At each end of our chemical pump a PP cover closes a housing in which a yoke moves. Acid fumes and splashes must stay out, so the joint needs a gasket. The housing is vented and has no pressure inside.

Both rims share an outline of 215 × 61 mm with round ends. The housing's rim is 6.5 mm wide, and ribs of 11 mm diameter widen it inward at the screws. The cover's rim is only 2.5 mm wide between the screws. Six M4 screws pass through the gasket: from the centre, four are at ±26 mm across and ±42 mm up, and two at ±103 mm up on the centre line. The cover is to stand 1.25 mm off the housing, but it has no solid stop there: only the foam lies between them.

The screws are up to 84 mm apart, and the cover bends easily between them. Nothing may reach into the housing's mouth. Temperature is 0 to 40 °C. Order quantity is 2,000 a year.

A thin PP cover with 84 mm between screws would bow over a hard gasket and leak halfway. So this one is closed-cell EPDM foam, which a light cover can squeeze and which does not soak up liquid. It is die cut from 2 mm sheet in one stroke.

- **Thickness:** the joint closes to 1.25 mm, so the foam is squeezed by 0.75 / 2 = 38%. That takes up unevenness in both rims. The gasket has no stop to hold this gap, and fully tightened M4 screws would crush the foam beside them and bow the cover. So, with the cover resting on the foam, each screw must be turned only 0.75 / 0.7 = 1.1 turns past the point where its head meets the cover, and set with thread lock in the housing, as the soft foam won't keep it from working loose.
- **Outside:** 217 × 63 mm stands 1 mm proud all round. This leaves 3.3 mm of foam outside each screw hole. Cut flush with the rims it would be 2.3 mm, which tears more easily in cutting and handling.
- **Inside:** the edge follows the housing's mouth, including its ribs, so the foam is supported right up to its inner edge and stays out of the yoke's way.
- **Holes:** six of 4.5 mm let the M4 screws through without dragging the foam.

CAD program (OpenSCAD, mm):

```openscad
// Cover gasket.

$fn = 192;

EDGE = 0.5;
M4_CLEAR = 4.5;
DRAFT = 1.5;
CAST_R = 2;
FLANGE_T = 13;
HOUSING_W = 64;
HOUSING_H = 218;
HOUSING_L = 69;
RIM = 6.5;
GASKET_T = 2;
GASKET_PROUD = 1;
SCREW_IN = 4.5;
SCREW_UP = 42;
SCREW_RIB_D = 11;
PARTING = FLANGE_T - EDGE;
TAPER = 2 * (HOUSING_L - PARTING) * tan(DRAFT);
RIM_W = HOUSING_W - TAPER;
RIM_H = HOUSING_H - TAPER;
SIDES = [1, -1];
COVER_HOLES = concat(
    [for (a = SIDES, b = SIDES) [a * round(RIM_W / 2 - SCREW_IN), b * SCREW_UP]],
    [for (s = SIDES) [0, s * round(RIM_H / 2 - SCREW_IN)]]
);

// An upright slot, h high and w wide overall.
module slot(h, w) {
    hull()
        for (s = SIDES)
            translate([0, s * (h - w) / 2])
                circle(d = w);
}

// A circle at each of the cover screws.
module at_screws(d) {
    for (p = COVER_HOLES)
        translate(p)
            circle(d = d);
}

// The mouth of the end housing, between the ribs for the cover screws.
module opening() {
    offset(r = 2 * CAST_R)
        offset(delta = -2 * CAST_R)
            difference() {
                slot(RIM_H - 2 * RIM, RIM_W - 2 * RIM);
                at_screws(SCREW_RIB_D);
            }
}

module gasket() {
    linear_extrude(height = GASKET_T)
        difference() {
            slot(RIM_H + 2 * GASKET_PROUD, RIM_W + 2 * GASKET_PROUD);
            opening();
            at_screws(M4_CLEAR);
        }
}

gasket();
```
